- Job: carry one grip insert ahead of a gripper's jaw, to hold a hot round forging straight in front of it.
- Measured from the front face of the jaw's steel seat plate and the gripper's middle, jaw open:
- the plate spans 31 to 146 mm to the far side and is 105 mm high;
- the insert's back is 123 mm to the far side, from 142 to 247 mm ahead; it is 22 mm high, level with the plate's lower edge;
- the insert's two M8 threads lie 154.5 and 234.5 mm ahead, at half its height, and their screws come from the outer side.
- Up to 4.24 kN outward at the insert's middle, if a forging jams against this finger alone: it then takes the force of both the gripper's pistons.
- Scale and radiant heat. Six are needed a year.

Here the insert lies within the width of the seat plate, so the arm can be a simple bracket: 113 mm wide at the plate, where the moment is greatest, tapering along its inner side to a 26 mm end.

The weakest place is the inner screw hole, 40 mm behind the load. There the moment is 4,240 × 0.04 = 170 N m. Less the 9 mm hole and the 4 mm pocket, at least 9 mm of thickness is left over the 26 mm width: W = 9 × 26² / 6 = 1,014 mm³, so 167 MPa at most. S355 takes that with room to spare, and it welds well to the plate.

It is milled from a plasma blank, 22 mm thick to match the insert. The pocket and one 20 mm hole save weight, with a 6 mm rim along the sides and 12 mm at weld and tip. The inner knee's curve ends 3 mm before the insert, so the insert lies on a flat face.

The part in CadQuery (millimetres):

```python
"""Finger arm F. x runs ahead from the gripper's middle, and the seat plate's front face is at x = 114; y runs to the far side, and z up from the plate's lower edge."""

import cadquery as cq

BOTH = (-1, 1)
CLEARANCE = {3: 3.4, 4: 4.5, 5: 5.5, 6: 6.6, 8: 9, 10: 11, 12: 13.5}
EDGE_BREAK = 0.3

JAW_FRONT = 98
JAW_OUTER = 146
JAW_INNER = 31
FINGER_T = 16
ARM_ROOT, ARM_TIP, ARM_T, ARM_RIM, ARM_POCKET_DEPTH = JAW_FRONT + FINGER_T, 361, 22, 6, 4
INSERT_L = 105
INSERT_SCREWS = 40
GRIP_X, GRIP_HALF = ARM_TIP - INSERT_L / 2, 123

WIDTH = 26
INNER_KNEE, OUTER_KNEE = 250, 245
HOLE_D, FIRST_HOLE = 20, (160, 105)


def outline(corners):
    """A sketch through corners (u, v, radius), rounded where the radius isn't 0."""
    points = [c[:2] for c in corners]
    sketch = cq.Sketch().polygon(points + points[:1])
    for x, y, radius in corners:
        if radius:
            sketch = sketch.reset().vertices(cq.selectors.NearestToPointSelector((x, y, 0))).fillet(radius)
    return sketch.reset()


inner = GRIP_HALF  # the y of the face that carries the finger's insert
outer = inner + WIDTH
arm_corners = [(ARM_ROOT, JAW_INNER + 1, 0), (INNER_KNEE, inner, 8.5), (ARM_TIP, inner, 1), (ARM_TIP, outer, 2),
               (OUTER_KNEE, outer, 25), (ARM_ROOT, JAW_OUTER - 1, 0)]


def arm_pocket():
    """The pocket leaves a rim all round, twice as wide at the weld and at the tip."""
    corners = [cq.Vector(x, y) for x, y, _ in arm_corners]
    sides = []
    for a, b in zip(corners, corners[1:] + corners[:1]):
        way = (b - a).normalized()
        rim = ARM_RIM * (2 if abs(way.x) < 0.01 else 1)
        sides.append((a + cq.Vector(-way.y, way.x) * rim, way))
    meets = [a + u * ((b - a).cross(v).z / u.cross(v).z) for (a, u), (b, v) in zip(sides, sides[1:] + sides[:1])]
    return outline([(p.x, p.y, 6.5) for p in meets])


arm = cq.Workplane("XY").placeSketch(outline(arm_corners)).extrude(ARM_T)
arm = arm.cut(cq.Workplane("XY", origin=(0, 0, ARM_T)).placeSketch(arm_pocket()).extrude(-ARM_POCKET_DEPTH))
arm = arm.faces("|Z").faces(">Z[-2]").edges().fillet(3)
arm = arm.cut(cq.Workplane("XY").center(*FIRST_HOLE).circle(HOLE_D / 2).extrude(ARM_T))

# the rims of the two outer faces, then the lightening hole's rim in the pocket's floor
arm = arm.faces("<Z or >Z").edges().chamfer(EDGE_BREAK)
arm = arm.edges(cq.selectors.NearestToPointSelector((*FIRST_HOLE, ARM_T - ARM_POCKET_DEPTH))).chamfer(EDGE_BREAK)

arm_screw_holes = (
    cq.Workplane("XZ", origin=(0, outer, 0))
    .pushPoints([(GRIP_X + s * INSERT_SCREWS, ARM_T / 2) for s in BOTH])
    .circle(CLEARANCE[8] / 2)
    .extrude(WIDTH)
)

result = arm.cut(arm_screw_holes)
```
